This piece closes the end of a gantry's rail bed and holds the buffer that stops the gantry. Heights are from the floor, and sideways sizes from the bed tube's centreline, outward positive.

- Bed: a 150 mm square tube from 10 to 160 mm high, with a 30 mm steel strip on top, up to 190 mm.
- Buffer: 50 mm in diameter, on an M8 stud 10 mm long, centred at +13 and 245 mm high.
- Load: up to 8 kN along the bed on the buffer's axis.
- At the end of travel the gantry's leg passes over. Stay below 305 mm everywhere, and below 220 mm beyond +66.
- Dust must not enter the tube.
- Quantity: 240 a year.

One flat plate can do both jobs: a lower part that covers tube and strip, and a tongue that rises to the buffer. It is laser-cut from 16 mm S235, tapped M8, tumbled, and welded to the ends of tube and strip.

The tongue is 80 mm wide and reaches 280 mm high, 25 mm under the leg. Its outer edge is at +53, which leaves 13 mm at the side.

The tongue bends where it leaves the strip at 190 mm, 55 mm below the buffer. There 8,000 × 55 / (80 × 16² / 6) = 129 MPa, against a yield of 235. At 10 mm thickness the same sum gives 330 MPa and the tongue would bend. The full 10 mm of the stud also finds thread in the plate.

The model, in build123d:

```python
"""Bed end plate. Closes the bed's tube and carries a buffer; y is the height above the floor, and the tube's centreline is at x = 187, with x growing outward."""

from functools import cache
from build123d import *

BED_X = 187
BED_TUBE = 150
TAB_T = 10
STRIP_T = 30
STRIP_Z = TAB_T + BED_TUBE + STRIP_T
END_T = 16
BUFFER_X = 200
BUFFER_Z = 245


def profile(*points):
    """The half section (radius, z) of a round body."""
    with BuildSketch(Plane.XZ) as half:
        Polygon(*points, align=None)
    return half.sketch


@cache
def bore(*steps, lead=0.5):
    """A cutter that goes down from z = 0 in steps of (diameter, depth), with a lead-in at its mouth."""
    points = [(0, 0), (steps[0][0] / 2 + lead, 0)] + [(steps[0][0] / 2, -lead)] * bool(lead)
    for (d, depth), below in zip(steps, [*steps[1:], (0,)]):
        points += [(d / 2, -depth), (below[0] / 2, -depth)]
    with BuildPart() as cutter:
        revolve(profile(*points), Axis.Z)
    return cutter.part


def hole(d, depth):
    return bore((d, depth), lead=0)


def cut(cutter, places):
    with Locations(*places):
        add(cutter, mode=Mode.SUBTRACT)


with BuildPart() as part:
    with BuildSketch():
        with Locations((BED_X, TAB_T)):
            Rectangle(BED_TUBE, STRIP_Z - TAB_T, align=(Align.CENTER, Align.MIN))
        with Locations((BUFFER_X, BUFFER_Z - 20)):
            RectangleRounded(80, 110, 10)
    extrude(amount=END_T)
    cut(hole(8, END_T), [Pos(BUFFER_X, BUFFER_Z, END_T)])

result = part.part
```
